We need the left wall of a free-standing inspection cabinet, 100 a year, for a dry hall. It joins base, front and roof and carries one side of a shelf.

Datum: y back from the cabinet's front, z up from the floor.
- Front sheet ends at y 1.5, base underside z 40, roof underside z 1503.5 with inner radius 48.5 at the front.
- Cabinet back: y 600. Base and roof have their own rear flanges below z 87 and above 1465.
- Rear covers: M4, 24 in from the outer face, at z 145, 401, 657, 770, 1088.5 and 1407.
- A finished conveyor, y 62 to 491 and z 765 to 882, slides in through this wall. A guard then covers the hole: M4 at y 38 and 512, z 785 and 895.
- Air unit: M6 studs at y 403 and 527, z 600. Air union: M14 at y 380, z 1030.
- Lead grommets: 6 mm holes at y 485, z 510 and 690.

The wall has to close the shell, hold the rear covers and let a whole conveyor through. I use 1.5 mm steel DC01, laser cut, folded once, then welded and coated with the shell. One sheet gives every hole its place in the same cut.

The only bend is at the back: a flange 40 mm wide that stiffens the edge and takes the covers' six clinch nuts. It runs from z 87 to 1465, so it stops where the base's and roof's flanges begin. The top front corner has a radius of 48.5 to fit inside the roof.

The conveyor's opening is y 50 to 500 and z 765 to 900. That leaves 12 mm in front, 9 behind and 18 above while it is slid in. Its corners have a radius of 8. The guard's four nuts sit 12 mm outside its front and rear edges, so the guard overlaps it on both sides.

The part in FreeCAD (millimetres):

```python
"""Left side."""

import FreeCAD as App
import Part
from FreeCAD import Vector
import math

SHELL = 1.5
WIDTH = 450
DEPTH = 600
BOTTOM = 40  # on levelling feet
TOP = 1505
TOP_RADIUS = 50
POST = 40
HALF = WIDTH / 2
INSIDE = HALF - SHELL
LOWER_SILL = 87
PASSAGE_Y, PASSAGE_TOP = (50, 500), 900  # the conveyor goes in through the left side, and the entry guard then closes it
SHELF_TOP = 755
REAR_COVERS = {"lower": (90, 712), "upper": (715, 1462)}
REAR_SCREW_X = 201
REAR_SCREWS_Z = {name: (low + 55, (low + high) / 2, high - 55) for name, (low, high) in REAR_COVERS.items()}
REGULATOR_AT, REGULATOR_STUD = (-HALF, 465, 600), 62  # outside on the left wall, so that neither air nor condensate enters the electrical bay
AIR_INLET_AT, WALL_SLEEVES = (-HALF, 380, 1030), [(-HALF, 485, z) for z in (690, 510)]
DECK = 10
DECK_TOP = SHELF_TOP + DECK
GUARD_Y = (28, 522)
GUARD_SCREWS = [(y, z) for y in (GUARD_Y[0] + 10, GUARD_Y[1] - 10) for z in (785, 895)]
CLINCH = {4: (5.4, 7.9), 5: (6.4, 8.7)}
EAST = Vector(1, 0, 0)
WEST = Vector(-1, 0, 0)
BACK = Vector(0, 1, 0)
FRONT = Vector(0, -1, 0)


def span(size, middle=0):
    return (middle - size / 2, middle + size / 2)


def holes(shape, points, way, d, depth):
    return shape.cut([Part.makeCylinder(d / 2, depth, Vector(*p), way) for p in points])


def fold(start, end, out, up, t, height):
    """A square bend and its leg along an edge of the sheet's outer face: it leaves toward out, turns toward up and ends height above that face."""
    start, end, outer = Vector(*start), Vector(*end), 2 * t

    def point(a, b):
        return start + out * a + up * b

    def bend(r):
        middle = point(r * math.sin(math.pi / 4), outer - r * math.cos(math.pi / 4))
        return Part.Arc(point(0, outer - r), middle, point(r, outer)).toShape()

    inner = outer - t
    section = Part.Wire([
        bend(outer),
        Part.makeLine(point(outer, outer), point(outer, height)),
        Part.makeLine(point(outer, height), point(inner, height)),
        Part.makeLine(point(inner, height), point(inner, outer)),
        bend(inner),
        Part.makeLine(point(0, t), point(0, 0)),
    ])
    return Part.Face(section).extrude(end - start)


def opening(shape, x, y, z, radius, t):
    """Cuts a rounded window between two values of y and of z through a sheet that starts at x."""
    window = Part.makeBox(t, y[1] - y[0], z[1] - z[0], Vector(x, y[0], z[0]))
    corners = [e for e in window.Edges if e.BoundBox.XLength > t / 2]
    return shape.cut(window.makeFillet(radius, corners))


def side_panel():
    """What both sides share, drawn as the right one."""
    rear = DEPTH - 2 * SHELL
    side = Part.makeBox(SHELL, rear - SHELL, TOP - SHELL - BOTTOM, Vector(INSIDE, SHELL, BOTTOM))
    corner = [e for e in side.Edges
              if e.CenterOfMass.y < SHELL + 0.01 and e.CenterOfMass.z > TOP - SHELL - 0.01]
    side = side.makeFillet(TOP_RADIUS - SHELL, corner)
    side = side.fuse(fold((HALF, rear, LOWER_SILL), (HALF, rear, TOP - POST), BACK, WEST, SHELL, POST)).removeSplitter()
    return holes(side, [(REAR_SCREW_X, DEPTH, z) for row in REAR_SCREWS_Z.values() for z in row], FRONT, CLINCH[4][0], SHELL)


RING_LEAD = 6

side = side_panel().mirror(Vector(0, 0, 0), EAST)
side = opening(side, -HALF, PASSAGE_Y, (DECK_TOP, PASSAGE_TOP), 8, SHELL)
side = holes(side, [(-HALF, *p) for p in GUARD_SCREWS], EAST, CLINCH[4][0], SHELL)
side = holes(side, [(-HALF, y, REGULATOR_AT[2]) for y in span(2 * REGULATOR_STUD, REGULATOR_AT[1])], EAST, 6, SHELL)
side = holes(side, WALL_SLEEVES, EAST, RING_LEAD, SHELL)
side = holes(side, [AIR_INLET_AT], EAST, 14.2, SHELL)  # M14 bulkhead union

result = side
Part.show(result)
```
